- Fixed half of a folding drone arm's hinge. Datum: the fold axis is z, the open arm points along +x and folds toward +y.
- Bolts to a casting at x = -44: M6 at y = 3 and -28, z = ±14. A 25 mm way for hose and leads passes there at y = -12.5, z = 0, then crosses the fold axis.
- The arm's fork has its cheeks outside z = ±30.7. It turns on two separate 14 mm pins, whose 12 mm shanks this part holds: they are pressed in, 0.03 mm oversize, and end at z = ±17, each with a circlip inside its lug.
- Open stop: the fork's wall meets this part at x = -14, near y = -39.
- Latch lever: 5 mm dowel pin along z at (-28, -50), pressed into this part; lever walls at z = ±14, with a spring 11.2 mm long in the middle.
- Load: 290 N m lifting the arm, carried at z = ±35.5.
- Some arms fold the other way; one part must serve both.
- 80,000 a year; outdoors, wet.

The 290 N m becomes 290 / 0.071 = 4.1 kN on each pin, acting about 10 mm outside the middle of its lug. Beside the pin hole a 9.5 mm lug then sees about 135 MPa in bending and pull, over and over. That is too near the limit of a die casting, so I take 7075-T6. The temper must still change before the part is made: the pressed fold pins keep about 125 MPa of steady tension round their holes, across the extrusion's grain, and in the wet T6 can crack under that from stress corrosion. T73 resists it, and though some 15 % weaker it is still ample for this load. The latch pin's hole must change too: a 5 mm dowel is ground 0.004 to 0.012 mm oversize, and in a hole reamed to 4.97 mm, as drawn, it keeps 340 to 420 MPa round it, too much even for T73. Reamed to 4.99 mm, the hole keeps 140 to 220 MPa and still grips the pin.

Foot, lugs and latch ears share one outline, seen along z. An extrusion gives that outline, and milling only opens the gaps. The lugs stand at z = 20.5 to 30, leaving 41 mm between them, and 34 mm between the pins' ends, for hose and leads. A 4.5 mm side wall ties the lugs together and is the open stop.

Both pin holes are reamed to 12 mm in one pass, so the pins line up. The foot is 10 mm thick, and its cable hole is countersunk to spare the leads. Apart from a chamfer at one end of the latch pin's hole, the part is symmetric about z = 0: turned over, it suits the other fold direction.

The part in build123d (millimetres):

```python
"""Knuckle. The fixed half: a foot, two lugs for the pins, the stop wall and two ears for the latch lever. At full thrust 4.1 kN pull on the lower lug."""

import math
from build123d import *

ADD = Mode.ADD
CUT = Mode.SUBTRACT
ASIDE = Mode.PRIVATE
DRAFT = 1
CLEARANCE = {3: 3.4, 4: 4.5, 5: 5.5, 6: 6.6, 8: 8.4}
FORK_SIDE = -41
PIN_SHANK = 12
SEAT_X, FOOT_T, FOOT_H, FOOT_EDGE, STOP_X = -44, 10, 76, 12, -14
LUG_R = 15
LUG_IN = 20.5
LUG_OUT = 30
EAR_IN = 6.2
EAR_OUT = 13.5
CABLE_WAY = 25
CABLE_WAY_Y = -12.5
KNUCKLE_BOLTS = [(y, z) for y in (3, -28) for z in (14, -14)]
LATCH_PIVOT = (-28, -50)
LATCH_PIN_D = 5


def sin(a):
    return math.sin(math.radians(a))


def tan(a):
    return math.tan(math.radians(a))


def outline(points, r=0):
    """A flat face through points (x, y) or (x, y, corner radius), facing +z."""
    if sum(a[0] * b[1] - a[1] * b[0] for a, b in zip(points, points[1:] + points[:1])) < 0:
        points = points[::-1]
    spots, corners = [Vector(p[0], p[1]) for p in points], []
    for k, p in enumerate(spots):
        radius = points[k][2] if len(points[k]) > 2 else r
        a, b = (spots[k - 1] - p).normalized(), (spots[(k + 1) % len(spots)] - p).normalized()
        half = a.get_angle(b) / 2
        corners.append([p + a * (radius / tan(half)), p + (a + b).normalized() * (radius / sin(half) - radius), p + b * (radius / tan(half))] if radius else [p])
    edges = []
    for here, there in zip(corners, corners[1:] + corners[:1]):
        edges += [Edge.make_three_point_arc(*here)] if len(here) > 1 else []
        edges += [Edge.make_line(here[-1], there[0])] if (here[-1] - there[0]).length > 1e-6 else []
    return Face(Wire(edges))


def rect(x0, x1, y0, y1, r=0):
    return outline([(x0, y0), (x1, y0), (x1, y1), (x0, y1)], r)


def pad(face, z0, z1, draft=DRAFT, on=Plane.XY, mode=ADD):
    """Extrudes a sketch from z0, where it has its true size, to z1; it narrows by the draft."""
    sketch = on.location * Pos(0, 0, z0) * face
    return extrude(sketch if z1 > z0 else -sketch, abs(z1 - z0), taper=draft, mode=mode)


def turned(points, at=Location(), mode=ADD):
    """Revolves a profile of (radius, height) about the z axis of a place."""
    return revolve(at * Plane.XZ.location * outline(points), Axis(at), mode=mode)


def seat(point, up):
    """The place of a screw: its head bears at the point and looks up."""
    return Plane(origin=point, z_dir=up).location


def seats(spots, z, up=1, on=Plane.XY):
    return [on.location * Pos(*spot, z) * Rot(0 if up > 0 else 180, 0, 0) for spot in spots]


def holes(places, d, depth, start=0, **finish):
    """Drilled holes under the places; finish: countersink, ream, or tap with tap_depth."""
    return [dict(at=(place * Pos(0, 0, -start)).position, along=-Plane(place).z_dir, d=d, depth=depth, **finish) for place in places]


def drill(drilled):
    tools = []
    for h in drilled:
        r, wide, depth = h["d"] / 2, h.get("tap", h.get("ream", 0)) / 2, h["depth"]
        full = h.get("tap_depth", depth - 0.5)
        sink, bore = h.get("countersink", 0) / 2, wide or r
        mouth = ([(sink, -1), (sink, 0), (bore, sink - bore)] if sink else [(bore, -1)]) + [(wide, full), (r, full)] * bool(wide)
        tools.append(turned([(0, -1), *mouth, (r, depth), (0, depth + r * tan(31))], seat(h["at"], h["along"]), ASIDE))
    add(tools, mode=CUT)


ALONG_X = Plane.YZ  # sketch (y, z), extrude along +x
ALONG_Y = Plane.XZ  # sketch (x, z), extrude along -y
ORIGIN = [(0, 0)]
SIDES = (1, -1)
KNUCKLE_ROOT, STOP_WALL, KNUCKLE_FILLET, POCKET_R, EAR_EDGE = SEAT_X + FOOT_T, FORK_SIDE + 4.5, 1, 6, LATCH_PIVOT[1] - 7
KNUCKLE_SECTION = [(SEAT_X, FOOT_EDGE, 1), (SEAT_X, EAR_EDGE - 0.4, 1), (LATCH_PIVOT[0] + 6.5, EAR_EDGE, 6.5), (LATCH_PIVOT[0] + 6.5, FORK_SIDE, 1), (STOP_X, FORK_SIDE, 0.5), (STOP_X, -32, 3),
                   (LUG_R, -9, LUG_R), (LUG_R, LUG_R, LUG_R), (-18, LUG_R, 20), (KNUCKLE_ROOT, FOOT_EDGE - 2, 6)]


def knuckle_holes():
    foot = lambda spots: [seat((KNUCKLE_ROOT, y, z), (1, 0, 0)) for y, z in spots]
    return (holes(seats(ORIGIN, LUG_OUT), PIN_SHANK - 0.3, 2 * LUG_OUT + 3, ream=PIN_SHANK)
            + holes(seats([LATCH_PIVOT], EAR_OUT), LATCH_PIN_D - 0.2, 2 * EAR_OUT + 3, ream=LATCH_PIN_D - 0.03, countersink=LATCH_PIN_D + 1)
            + holes(foot(KNUCKLE_BOLTS), CLEARANCE[6], FOOT_T + 1) + holes(foot([(CABLE_WAY_Y, 0)]), CABLE_WAY, FOOT_T + 1, countersink=CABLE_WAY + 4))


with BuildPart() as knuckle:
    pad(outline(KNUCKLE_SECTION), -FOOT_H / 2, FOOT_H / 2, 0)
    pocket = pad(rect(STOP_WALL, 40, -LUG_IN, LUG_IN, POCKET_R), KNUCKLE_ROOT, 2 * LUG_R, 0, ALONG_X, ASIDE)
    add(pocket.solid().fillet(KNUCKLE_FILLET, pocket.edges().group_by(Axis.X)[0]), mode=CUT)
    for s in SIDES:
        pad(rect(KNUCKLE_ROOT, 2 * LUG_R, s * LUG_OUT, s * FOOT_H, KNUCKLE_FILLET), -40, 70, 0, ALONG_Y, CUT)
    for low, high in ((-FOOT_H, -EAR_OUT), (-EAR_IN, EAR_IN), (EAR_OUT, FOOT_H)):
        pad(rect(SEAT_X - 1, STOP_X, low, high), -FORK_SIDE, 70, 0, ALONG_Y, CUT)
    drill(knuckle_holes())

result = knuckle.part
```
